- Two per robot, 200 a year: the hub joins a track sprocket to its drive shaft.
- Datum: the outer end of a seal sleeve on the shaft, against which the hub stands. Distances run outward.
- Shaft: 39.95 mm in diameter, ending at 52 mm with an M12 thread in its end. Its key is 12 mm wide and 45 mm long, starts at 0.5 mm, and its top lies 23 mm from the axis.
- Sprocket: 20 mm thick, from 28 to 48 mm, with a 56.3 mm bore and six 9 mm holes on a 76 mm circle. It wears and gets replaced.
- Peak torque is 215 N·m either way, with 3,150 N of track pull.
- Works in mud and under water.

The sprocket wears out and the shaft should not, so the hub lets one come off without the other. It is turned from C45 and blackened, and the keyway is broached.

A 94 mm flange, 12 mm thick, backs the sprocket. A 56 mm spigot centres it. Six M8 threads go through the flange on the 76 mm circle, so the screws enter from outside.

The bore is 40 mm and the hub 53 mm long. It stands 1 mm proud of the shaft's end, so a washer under an M12 bolt clamps the hub and not the shaft.

At peak torque the key pushes with 215 / 0.02 = 10,750 N. On 3 mm of depth and 33 mm of straight length that is about 109 MPa, which C45 bears.

CAD program (build123d, mm):

```python
"""Sprocket hub. Z runs outward along the shaft; the seal sleeve's outer end, the datum, lies at z = 82."""

from math import cos, radians, sin
from build123d import *

def both(half):
    return -half, half


def polar(radius, angle):
    return radius * cos(radians(angle)), radius * sin(radians(angle))


def circle_of(count, diameter, start=0):
    return [polar(diameter / 2, start + 360 * k / count) for k in range(count)]


HUB_SCREWS = circle_of(6, 76)
SEAL_SLEEVE_Z = (68, 82)
DOWN = (Align.CENTER, Align.CENTER, Align.MAX)
CUT = Mode.SUBTRACT


def outline(corners, plane=Plane.XY, ease=fillet):
    """Sketch through corners (x, y) or (x, y, radius)."""
    if sum(a[0] * b[1] - a[1] * b[0] for a, b in zip(corners, corners[1:] + corners[:1])) < 0:
        corners = corners[::-1]
    with BuildSketch(plane) as sketch:
        Polygon(*[c[:2] for c in corners], align=None)
        for corner in corners:
            if corner[2:]:
                ease(sketch.vertices().sort_by_distance((*corner[:2], 0))[0], corner[2])
    return sketch.sketch


def half_section(*corners):
    """Sketch to revolve about Z, through (diameter, z) or (diameter, z, chamfer)."""
    return outline([(d / 2, *rest) for d, *rest in corners], Plane.XZ, chamfer)


def block(xs, ys, zs, mode=Mode.ADD):
    with Locations((sum(xs) / 2, sum(ys) / 2, sum(zs) / 2)):
        Box(abs(xs[1] - xs[0]), abs(ys[1] - ys[0]), abs(zs[1] - zs[0]), mode=mode)


def on(z, points):
    return [(x, y, z) for x, y in points]


def holes(places, d, depth):
    with Locations(*places):
        Cylinder(d / 2, depth, align=DOWN, mode=CUT)


z0 = SEAL_SLEEVE_Z[1]
with BuildPart() as hub:
    revolve(half_section((40, z0, 0.8), (60, z0, 0.5), (60, 98), (94, 98, 1), (94, 110, 0.5), (56, 110), (56, 135, 1), (40, 135, 0.8)))
    block((0, 23.3), both(6), (z0, 135), CUT)
    holes(on(110, HUB_SCREWS), 8, 12)

result = hub.part
```
